Inside a metal evaporator, vapour soon blinds the door's window. This blade covers it between looks; the operator turns it by a knob outside.

Datum: the knob's spindle and the door's inner face, seen from outside. The window opening, 50 mm wide and 100 high with 10 mm corners, is centred 70 to the right of the spindle and 108 below it. The spindle is 6 mm thick. A 304 hub on it, 16 mm across, carries the blade on its door-side face, 10 mm in from the door. The spindle's bearing flange, 38 mm across, stands 8 mm in.

A 4 mm stop pin, 30 mm from the spindle and 25° below horizontal on the right, reaches 12 mm in. It must stop the blade when shut, and again after 50° anticlockwise, with the window free. The chamber's wall is 222 mm to the right.

High vacuum; coatings are blasted off. 40 a year.

Between the hub's face and the bearing flange there are 2 mm. A flat blade of 1 mm sheet fits there and turns with 1 mm to spare. I laser-cut it from 304, which suits the vacuum, stands blasting and welds to the hub.

The covering part is 64 × 114 mm, 7 mm more than the opening on every side, because vapour also arrives at a slant. A tapering arm joins it to the spindle's hole. Its left edge slopes, and after 50° that edge lies above the opening, so the whole window is free.

Both stops come from one curved slot round the pin, 4.2 mm wide at 30 mm radius. It needs no second pin, and the blade can't be turned too far.

The farthest corner swings at 194 mm, inside the 222 mm to the wall. The blade weighs about 143 cm² × 0.1 cm × 7.9 = 113 g, so it is easily turned by hand.

The part in OpenSCAD (millimetres):

```openscad
// Window blade, seen from outside: x is right, y up, z toward the door.
// The origin is on the spindle's axis, in the face that lies on the hub, 10 mm in from the door's inner face.

$fn = 96;

WINDOW_Y = -26.5;
WINDOW = [50, 100];
PEEP_AT = [-70, 81.5];
PEEP_SWING = 50;
PEEP_PIN_R = 30;
THICKNESS = 1;

function polar(r, angle) = r * [cos(angle), sin(angle)];
function unit(v) = v / norm(v);

// The points of corner p between its neighbours a and b, rounded by r.
function corner(a, p, b, r) =
    r == 0 ? [p] :
    let (
        u = unit(a - p),
        v = unit(b - p),
        centre = p + (u + v) * r / abs(cross(u, v)),
        start = atan2(u[0], -u[1]),
        sweep_angle = 180 - acos(u * v),
        steps = ceil($fn * sweep_angle / 360)
    )
    [for (k = [0 : steps]) centre + polar(r, start + k * sweep_angle / steps)];

// A convex profile through counterclockwise [u, v, r] corners; r = 0 stays sharp.
module outline(points) {
    n = len(points);
    xy = [for (p = points) [p[0], p[1]]];
    polygon([
        for (i = [0 : n - 1])
            each corner(xy[(i + n - 1) % n], xy[i], xy[(i + 1) % n], points[i][2])
    ]);
}

module arc_slot(r, start, sweep_angle, width) {
    steps = 32;
    for (k = [0 : steps - 1])
        hull()
            for (j = [k, k + 1])
                rotate(start + j * sweep_angle / steps)
                    translate([r, 0])
                        circle(d = width);
}

module window_blade() {
    x = -PEEP_AT[0];
    y = WINDOW_Y - PEEP_AT[1];
    dx = WINDOW[0] / 2 + 7;
    dy = WINDOW[1] / 2 + 7;

    linear_extrude(THICKNESS)
        difference() {
            outline([
                [-14, 14, 10],
                [-6, -40, 0],
                [x - dx, y - dy, 5],
                [x + dx, y - dy, 5],
                [x + dx, y + dy, 5],
                [40, 6, 0]
            ]);
            circle(d = 6.2);
            arc_slot(PEEP_PIN_R, -25.2, 0.4 - PEEP_SWING, 4.2);
        }
}

window_blade();
```
